This is the body of a small air-driven wire nipper: cylinder, holder of the cutting head, and the part that the machine clamps. 1,500 a year. Positions run from the nose tip along the axis.

- Clamp: 24 mm round, at least 60 mm of it plain.
- Cutting head: 6.9 mm thick, hub radius 8 mm, on a 4 mm cross pin at 7 mm. The pin suits 14.5 mm over the outer faces and is pressed in on one side.
- Two tails run back from the head and swing up to 7.9 mm off the axis.
- Return spring: 19.3 mm outside, seated at 23 mm.
- Piston: 19.9 mm, with a 1.5 mm O-ring, working between 53 and 80 mm.
- End cap: M22 × 0.75, meeting the barrel at 95.5 mm. Its thread reaches 8 mm in; its O-ring sits 13.4 mm in.
- Air at 0.5 MPa, proof 0.75 MPa. The front must breathe.
- Light, and safe from corrosion in oily shops.

One turned piece of 6061-T6 can be cylinder, clamp face and fork at once, which keeps bore and pivot in line. It is bored from the rear, then the fork is milled and the pin holes reamed. Anodising protects it, and the bore is polished afterwards for the seal.

The 20 mm bore leaves a 2 mm wall; at proof pressure the hoop stress is only 0.75 × 10 / 2 = 3.75 MPa. The bore stops at 23 mm, and that shoulder seats the spring. Ahead of it a 17 mm passage lets the tails swing with 0.6 mm to spare.

The slot is 7 mm wide, 0.1 mm more than the head, so the cheeks guide it. It runs 20.5 mm deep into the passage, which also vents the spring chamber. A 0.4 mm lead at its mouth helps the head in. The flats leave cheeks of 3.75 mm and run out in a 6 mm radius. Ahead of the thread, a 1.5 mm long ramp leads the O-rings into the bore.

CAD program (build123d, mm):

```python
"""Barrel."""

from math import radians, tan
from build123d import *

BODY_D = 24
BARREL_L = 95.5
SEAM_CHAMFER = 0.15
NOSE_D = 15
NOSE_L = 20
NOSE_FILLET = 1
CHEEKS_W = 14.5
FLAT_L = 14
RUNOUT_R = 6
SLOT_W = 7
SLOT_L = 20.5
SLOT_LEAD = 0.4  # leads the head in between the cheeks
PIVOT_X = 7
BORE_D = 20  # H8 before anodising, polished after it
SHOULDER_X = 23  # seat of the return spring
PASSAGE_D = 17  # way for the tails
PASSAGE_X = 20.3
DRILL_POINT = 118
THREAD_D, THREAD_PITCH = 22, 0.75  # M22 x 0.75 between barrel and cap, with thread lock
THREAD_CORE = THREAD_D - THREAD_PITCH
THREAD_DEPTH = 8.5
THREAD_RUNOUT = 1.3
SEAL_LEAD = 1.5  # ramp that leads the O-rings into the bore
EDGE_BREAK = 0.2
PIN_HOLE_D = 4
PIN_HEAD_D = 5


def point_length(d):
    """Length of a twist drill's point."""
    return d / 2 / tan(radians(DRILL_POINT / 2))


thread_end = BARREL_L - THREAD_DEPTH
with BuildPart() as barrel:
    with BuildSketch() as section:
        Polygon((0, 0), (BARREL_L, 0), (BARREL_L, BODY_D / 2), (NOSE_L, BODY_D / 2), (0, NOSE_D / 2), align=None)
        fillet(section.vertices().group_by(Axis.X)[0].sort_by(Axis.Y)[-1], NOSE_FILLET)
        chamfer(section.vertices().group_by(Axis.X)[-1].sort_by(Axis.Y)[-1], SEAM_CHAMFER)
    revolve(axis=Axis.X)
    with BuildSketch():  # passage, cylinder bore and the cap's thread
        Polygon((PASSAGE_X - point_length(PASSAGE_D), 0), (BARREL_L, 0), (BARREL_L, THREAD_D / 2), (thread_end, THREAD_D / 2),
                (thread_end, THREAD_CORE / 2), (thread_end - THREAD_RUNOUT, THREAD_CORE / 2),
                (thread_end - THREAD_RUNOUT - SEAL_LEAD, BORE_D / 2), (SHOULDER_X, BORE_D / 2),
                (SHOULDER_X, PASSAGE_D / 2), (PASSAGE_X, PASSAGE_D / 2), align=None)
    revolve(axis=Axis.X, mode=Mode.SUBTRACT)
    with BuildSketch(Plane.XZ):  # the cheeks' flats and their run-outs
        with Locations((FLAT_L + RUNOUT_R, CHEEKS_W / 2)):
            RectangleRounded(2 * NOSE_L, BODY_D, RUNOUT_R, align=(Align.MAX, Align.MIN))
        mirror(about=Plane.XZ)
    extrude(amount=BODY_D, both=True, mode=Mode.SUBTRACT)
    Box(2 * SLOT_L, 2 * BODY_D, SLOT_W, mode=Mode.SUBTRACT)
    with BuildSketch(Plane.XZ):  # lead-in at the slot's mouth
        Polygon((0, SLOT_W / 2 + SLOT_LEAD), (SLOT_W / 2 + SLOT_LEAD, 0), (0, -SLOT_W / 2 - SLOT_LEAD), align=None)
    extrude(amount=BODY_D, both=True, mode=Mode.SUBTRACT)
    with Locations((PIVOT_X, 0, 0)):
        Hole(PIN_HOLE_D / 2)
    mouths = barrel.edges().filter_by(GeomType.CIRCLE).filter_by(lambda e: e.radius < PIN_HEAD_D / 2 and abs(e.arc_center.Z) > SLOT_W)
    chamfer(mouths, EDGE_BREAK)

result = barrel.part
```
